- Pivot for the ends of two links that keep a sweeper's hopper level while it rises.
- Datum: the face of the steel plate that holds it. The plate has a 20.2 mm hole and is 6 mm thick at one end of the link, 8 mm at the other. One part should serve both.
- The link, 8 mm thick, turns on it with a flanged plastic bush: bore 10 mm, flange 18 mm across and facing the plate, 9 mm wide over all.
- Force: up to 2.8 kN across the pivot, with the link swinging 110° at each dump.
- The link must come off for service from its free side.
- Dust and wet litter; 400 a year.

One short turned stud covers both plates. Its 20 mm shoulder is 8 mm long: flush with the back of the thicker plate, 2 mm proud of the thinner one. It is welded in place. The shoulder's face lies level with the plate and gives the bush's 18 mm flange a turned surface to run on.

The pivot is 9.94 mm in diameter and 9.4 mm long, which leaves the 9 mm eye 0.4 mm of float. An 8 mm groove behind it takes a DIN 6799 clip, so the link comes off from the free side without a thread to work loose.

With the link out against its clip, bending at the root is 2,800 N × 5.4 mm = 15.1 N·m. Over 96 mm³ that is 157 MPa, so S355 leaves a factor of 2.2 and still welds easily. Both ends have a 0.5 mm lead-in.

The part in build123d (millimetres):

```python
"""Link stud. Carries an eye, from z = 0 up, and its DIN 6799 clip."""

from math import acos, sin, tan
from build123d import *

E_CLIP = {10: (8, 16, 1), 16: (12, 23, 1.3)}  # DIN 6799, by pin: groove, outside, thickness
CARRIER_Y = 317
GEARBOX_Y = 325


def path(points, closed=False):
    """Straights through (x, y) or (x, y, corner radius)."""
    spots, runs = [Vector(p[0], p[1]) for p in points], []
    for k, p in enumerate(spots):
        r = points[k][2] if len(points[k]) > 2 else 0
        if r:
            a, b = (spots[k - 1] - p).normalized(), (spots[(k + 1) % len(spots)] - p).normalized()
            half = acos(a.dot(b)) / 2
            runs.append([p + a * (r / tan(half)), p + (a + b).normalized() * (r / sin(half) - r), p + b * (r / tan(half))])
        else:
            runs.append([p])
    edges = []
    for k, run in enumerate(runs):
        if len(run) == 3:
            edges.append(Edge.make_three_point_arc(*run))
        ahead = runs[(k + 1) % len(runs)][0]
        if (closed or k < len(runs) - 1) and (ahead - run[-1]).length > 1e-6:
            edges.append(Edge.make_line(run[-1], ahead))
    return Wire(edges)


def outline(points, plane=Plane.XY):
    """A face inside path(points), looking along the plane's normal."""
    area = sum(a[0] * b[1] - a[1] * b[0] for a, b in zip(points, [*points[1:], points[0]]))
    return plane * Face(path(points if area > 0 else points[::-1], closed=True))


def half_section(points):
    """A turned profile (radius, z), to revolve about Z."""
    return outline(points, Plane.XZ)


def stepped(steps, bore=0, lead=0.5):
    """A turned piece from its steps (diameter, from z, to z), with a lead-in at both ends."""
    points = [(d / 2, z) for d, *ends in steps for z in ends]
    (r0, z0), (r1, z1) = points[0], points[-1]
    revolve(half_section([(bore / 2, z0), (r0 - lead, z0), (r0, z0 + lead), *points[1:-1], (r1, z1 - lead), (r1 - lead, z1), (bore / 2, z1)]), Axis.Z)


shoulder = GEARBOX_Y - CARRIER_Y
d = 20
pin = 10
eye = 9

(groove, _, thick), free = E_CLIP[pin], eye + 0.4
with BuildPart() as p:
    end = free + thick + 0.05
    stepped([(d, -shoulder, 0), (pin - 0.06, 0, free), (groove, free, end), (pin - 0.06, end, end + 2.5)])

result = p.part
```
